A drone's arm is a carbon tube, 16 outside and 14 inside, that must drop 97° for carrying. Design the piece that joins the tube to its hinge; 800 a year, outdoors.

Datum: the pivot, a level 5 mm pin between cheeks 14 apart. The cheeks end 6 mm from the pivot, both below it and in front, where their edge stands square to the open arm. The open arm rises 6° outward, its axis passing 2 mm above the pivot, and the tube starts 9 mm out. The rotor, 216 mm out, lifts with 22 N. That lift must be taken by a level anvil 5.3 below the pivot, 13 to 21 mm inboard.

A 4.4 mm lock pin slides level, 7.3 above the pivot, and is sprung outward with 3 N. It should jam on the piece when 13.5 mm inboard, without play, yet come free by hand.

Five leads, up to 2.2 thick, run over a roller on the pivot, 11 across and 8 long, into the tube. A wave washer, 10 across and 0.7 thick as fitted, brakes the folded arm at one cheek.

The lift's moment is 22 × 216 = 4.75 N m, so the piece needs a stiff tail behind the pivot. I turn and bore a barrel from 6061 and mill the tail as a fork. It is 13.8 mm wide over its legs, and the 8.6 mm between them clears roller and leads.

The underside is cut so that it lies flat on the anvil with the arm at 6°. The upper side slopes 10° to the lock pin's path. A wedge of that angle holds itself with friction above 0.09 on both faces and takes up wear.

At the pivot the legs are 2.6 mm thick, and 2 mm where one is relieved for the washer. With 12 mm of height, less the pin's hole, bending gives about 55 MPa.

The tube sits 21 mm deep in a 16.2 mm bore, which leaves 0.1 mm for epoxy, and an M2.5 cross bolt backs the bond. The barrel's two side slots lie at mid-height, where the lift bends it least.

CAD program (CadQuery, mm):

```python
"""Hinge socket. x runs outward along the tube's axis, and z up from it; the pivot lies at x = 0, z = -2. On the open arm, x rises 6 degrees from level."""

import math
import cadquery as cq

BOLT_HOLE = 2.6
DIHEDRAL = 6
TUBE_D, TUBE_BORE, TUBE_RISE = 16, 14, 2  # the tube's axis passes above the pivot
TUBE_FROM = 9
TUBE_SEAT = TUBE_D + 0.2  # room for the epoxy, which also parts carbon from aluminium; the cross bolt backs it up
BRACKET_GAP = 14
CUTTER_R = 3.3
ANVIL_TOP = -5.3
PIVOT_D = 5
WAVE_ROOM = 0.7
LOCK_X = -13.5
LOCK_Z = 7.3
LOCK_D = 4.4
LOCK_WEDGE = 10  # between the lock pin's path and the tail's ramp: dry, it locks itself and two fingers still free it
SOCKET_D, SOCKET_RIM_D, SOCKET_RIM, SHOULDER, SOCKET_END = 19, 20, 2, 6.1, 30
SOCKET_BOLT, SOCKET_FLAT, SOCKET_FLAT_LONG = 17.5, 9.1, 5
SOCKET_SLOT_FROM, SOCKET_SLOT_TO, SOCKET_SLOT = 11, 26, 4
TAIL_END, TAIL_TOP, TAIL_LOW, TAIL_HALF, TAIL_GAP, SOCKET_LEAD_D = -16, 5, -7, 6.9, 8.6, 8.5
BRAKE_SEAT = 10.6  # a wave washer beside the tail holds the folded arm
LEAD_IN = 0.4


TUBE = cq.Location((0, 0, 0), (0, 1, 0), -DIHEDRAL) * cq.Location((0, 0, TUBE_RISE))


def socket_section():
    """Radius and length of the turned barrel, from its shoulder to its mouth."""
    rim, waist = SOCKET_RIM_D / 2, SOCKET_D / 2
    return [(rim, SHOULDER), (rim, SHOULDER + SOCKET_RIM), (waist, SHOULDER + SOCKET_RIM + 1.5), (waist, SOCKET_END - SOCKET_RIM - 1.5),
            (rim, SOCKET_END - SOCKET_RIM), (rim, SOCKET_END - LEAD_IN), (rim - LEAD_IN, SOCKET_END)]


def socket_flat(side):
    """The seat of the cross bolt's head or nut, seen from the side."""
    return (
        cq.Workplane("XY")
        .box(SOCKET_FLAT_LONG + 2 * CUTTER_R, 2 * TUBE_D, TUBE_D - SOCKET_FLAT)
        .edges("|Y")
        .fillet(CUTTER_R)
        .translate((SOCKET_BOLT, 0, side * (TUBE_D + SOCKET_FLAT) / 2))
    )


def anvil_line(x):
    """Height of the tail's underside, which lies on the anvil when the arm is open."""
    return ANVIL_TOP / math.cos(math.radians(DIHEDRAL)) - x * math.tan(math.radians(DIHEDRAL)) - TUBE_RISE


def ramp_line(x):
    """Height of the tail's upper side, where the lock pin wedges on it."""
    pin_x, _, pin_z = (TUBE.inverse * cq.Location((LOCK_X, 0, LOCK_Z))).toTuple()[0]
    slope = math.radians(LOCK_WEDGE - DIHEDRAL)
    return pin_z - LOCK_D / 2 / math.cos(slope) + (x - pin_x) * math.tan(slope)


def lead_way():
    """The way from the fork into the tube, as high as the tube's bore."""
    half = TAIL_GAP / 2
    return (
        cq.Workplane("XY")
        .box(TUBE_FROM, TAIL_GAP, TUBE_BORE / 2 + half)
        .edges("|X")
        .fillet(CUTTER_R)
        .translate((TUBE_FROM / 2, 0, (TUBE_BORE / 2 - half) / 2))
    )


BRAKE_Y = BRACKET_GAP / 2 - WAVE_ROOM


def socket_slot():
    return (
        cq.Workplane("XZ")
        .center((SOCKET_SLOT_FROM + SOCKET_SLOT_TO) / 2, 0)
        .slot2D(SOCKET_SLOT_TO - SOCKET_SLOT_FROM, SOCKET_SLOT)
        .extrude(TUBE_D, both=True)
    )


seat, lead = TUBE_SEAT / 2, SOCKET_LEAD_D / 2
bore = [(seat + LEAD_IN, SOCKET_END), (seat, SOCKET_END - LEAD_IN), (seat, TUBE_FROM), (lead, TUBE_FROM), (lead, SHOULDER)]
socket = (
    cq.Workplane("XY")
    .polyline([(x, r) for r, x in socket_section() + bore])
    .close()
    .revolve(360, (0, 0, 0), (1, 0, 0))
)
for side in (1, -1):  # the forked tail
    socket = socket.union(
        cq.Workplane("XY")
        .box(SHOULDER - TAIL_END, TAIL_HALF - TAIL_GAP / 2, TAIL_TOP - TAIL_LOW, centered=(False, True, False))
        .translate((TAIL_END, side * (TAIL_HALF + TAIL_GAP / 2) / 2, TAIL_LOW))
    )
for line, beyond in ((anvil_line, -TUBE_D), (ramp_line, TUBE_D)):
    socket = socket.cut(
        cq.Workplane("XZ")
        .polyline([(TAIL_END, line(TAIL_END)), (TAIL_END, beyond), (0, beyond), (0, line(0))])
        .close()
        .extrude(TUBE_D, both=True)
    )
socket = socket.cut(lead_way())
socket = socket.cut(
    cq.Workplane("XY")
    .box(BRAKE_SEAT, WAVE_ROOM, TUBE_D, centered=(True, False, True))
    .translate((0, BRAKE_Y, 0))
)
socket = socket.cut(
    cq.Workplane("XZ").center(0, -TUBE_RISE).circle(PIVOT_D / 2).extrude(TUBE_D / 2, both=True)
)
socket = socket.cut(socket_slot())
for side in (1, -1):
    socket = socket.cut(socket_flat(side))
socket = socket.cut(
    cq.Workplane("XY").center(SOCKET_BOLT, 0).circle(BOLT_HOLE / 2).extrude(TUBE_D, both=True)
)

result = socket
```
